The front wheel of a model excavator's track guides the chain round and takes its tension. It is not driven.

The chain has 18 mm pitch. Its two rails are 7 mm apart inside and 15.6 mm over all, and their running faces lie 5 mm inside the pin line. Bushings 5 mm in diameter sit on the pins between the rails. The grousers reach 8 mm outside the pin line, with their outermost corners 8.25 mm from the middle of a link, and must not carry weight under the wheel on flat ground: its axis is 40 mm up.

It runs on two sealed flanged bearings, 8 × 16 × 5, with flanges 18 mm in diameter and 1.1 mm thick. The fork that holds it is 20 mm wide inside, and its throat is 29.5 mm behind the axis.

Worst loads are 335 N from the tension spring and 110 N from the ground. Sand and water everywhere. We need 600 a year and want them light.

Ground clearance settles the tread. On a 51 mm tread the pins' chord lies 25.5 + 5 = 30.5 mm from the axis, and the grousers' outermost corners reach about 39.4 mm. With the axis at 40 mm they just stay off flat ground.

A central rib keeps the chain in line. It is 6 mm wide in the 7 mm gap, and 57 mm in diameter. That leaves about 0.8 mm under the bushings and 1 mm to the fork's throat.

The wheel is a plain disc, 15 mm wide, turned from aluminium 6061-T6. It holds about 30.7 cm³, so it weighs 83 g; in steel it would be 241 g. Hard anodising, 40 µm thick, protects the tread from gritty steel rails.

The bearing seat runs straight through at 15.99 mm, a light press. It must be plugged while the wheel is anodised: about half the layer's thickness grows outward, which would narrow the seat to 15.95 mm and squeeze the bearings. The bearings' flanges stop on the wheel's faces, so the bore needs no shoulders, and both seats are cut in one pass and line up.

The model, in build123d:

```python
"""Idler."""

from build123d import *

LEAD_IN = 0.3
IDLER_BEARING_OD = 16
PRESS = 0.01
RIB_W = 6
IDLER_D, IDLER_RIB_D, IDLER_W = 51, 57, 15


def outline(corners):
    """A face through the corners (x, y), or (x, y, radius) where one is rounded."""
    area = sum(a[0] * b[1] - b[0] * a[1] for a, b in zip(corners, [*corners[1:], corners[0]]))
    with BuildSketch() as sketch:
        Polygon(*[c[:2] for c in (corners if area > 0 else corners[::-1])], align=None)
        for x, y, radius in (c for c in corners if len(c) == 3):
            fillet(sketch.vertices().sort_by_distance((x, y, 0))[0], radius)
    return sketch.sketch


def broken(profile, size=LEAD_IN):
    """A turned profile (r, z) with a chamfer at each corner that is marked (r, z, True)."""
    points = []
    for before, corner, after in zip([profile[-1], *profile], profile, [*profile[1:], profile[0]]):
        at = Vector(corner[:2])
        ends = [at + (Vector(other[:2]) - at).normalized() * size for other in (before, after)] if len(corner) == 3 else [at]
        points += [(p.X, p.Y) for p in ends]
    return points


IDLER_SEAT_D = IDLER_BEARING_OD - PRESS


def wheel_profile(seat_d, width, end_d, middle_d, middle_w):
    """Half the section of a wheel with a bearing seat right through; its middle band is a rib or a tread."""
    half, band, rib = width / 2, middle_w / 2, middle_d > end_d
    edge = [(seat_d / 2, half, True), (end_d / 2, half, True), (end_d / 2, band, *[True] * (not rib)), (middle_d / 2, band, *[True] * rib)]
    return broken(edge + [(r, -z, *mark) for r, z, *mark in edge[::-1]])


profile = wheel_profile(IDLER_SEAT_D, IDLER_W, IDLER_D, IDLER_RIB_D, RIB_W)

with BuildPart() as piece:
    with BuildSketch(Plane.XZ):
        add(outline(profile))
    revolve(axis=Axis.Z)

result = piece.part
```
